A delivery robot charges by driving against a dock whose sprung contacts press on two exposed conductors, each carrying 3 A at 54.6 V. This part is one conductor; 600 are made a year. It sits on an insulating holder 10 mm thick and 70 mm wide, which has 4.5 mm holes 25 mm each side of the middle. The contact face must stand 12 mm in front of the holder. It shows through a slot in the cover, 96.5 x 13.5 mm with 5.5 mm corner radii. An M4 ring terminal goes on the back, beside the holder, 41 mm from the middle. The dock rubs the face several times a day, people can touch it, and it must stay bright and show no screws.

Nothing may show in front, so all fixing is from behind: three M4 threads, two for the holder and one for the terminal, drilled 9 mm deep in a 12 mm bar. That leaves 2 mm of metal between the drill's point and the contact face.

Brass conducts far better than 3 A asks, and cuts and taps cleanly. Nickel plating keeps the face from tarnishing under the dock's contacts. The bar is milled from square stock: back, outline and threads first, then the contact face.

At 95 x 12 mm with 5 mm corners it leaves 0.75 mm all round in the cover's slot, so the cover can shift a little without touching. A 1 mm chamfer round the front lets the contacts slide on and takes away the sharp edge.

The model, in CadQuery:

```python
"""Charging bar."""

import math
import cadquery as cq

bar_w = 95
bar_h = 12
bar_t = 12
bar_pitch = 50
terminal_x = -41
sides = (-1, 1)


def tan(degrees):
    return math.tan(math.radians(degrees))


def threaded_hole(d, depth, drill_d, drill_depth):
    """A threaded hole up from z = 0, with a drilled hole that ends in the drill's point."""
    return (
        cq.Workplane("XZ")
        .polyline([
            (0, 0),
            (d / 2, 0),
            (d / 2, depth),
            (drill_d / 2, depth),
            (drill_d / 2, drill_depth),
            (0, drill_depth + drill_d / 2 / tan(59)),
        ])
        .close()
        .revolve(360, (0, 0), (0, 1))
    )


bar_screws = [(terminal_x, 0), *[(s * bar_pitch / 2, 0) for s in sides]]


def make_charging_bar():
    bar = (
        cq.Workplane("XY")
        .rect(bar_w, bar_h)
        .extrude(bar_t)
        .edges("|Z")
        .fillet(5)
        .faces(">Z")
        .edges()
        .chamfer(1)
    )
    screw_hole = threaded_hole(4, 7.5, 3.3, 9)  # M4
    for x, y in bar_screws:
        bar = bar.cut(screw_hole.translate((x, y, 0)))
    return bar


result = make_charging_bar()
```
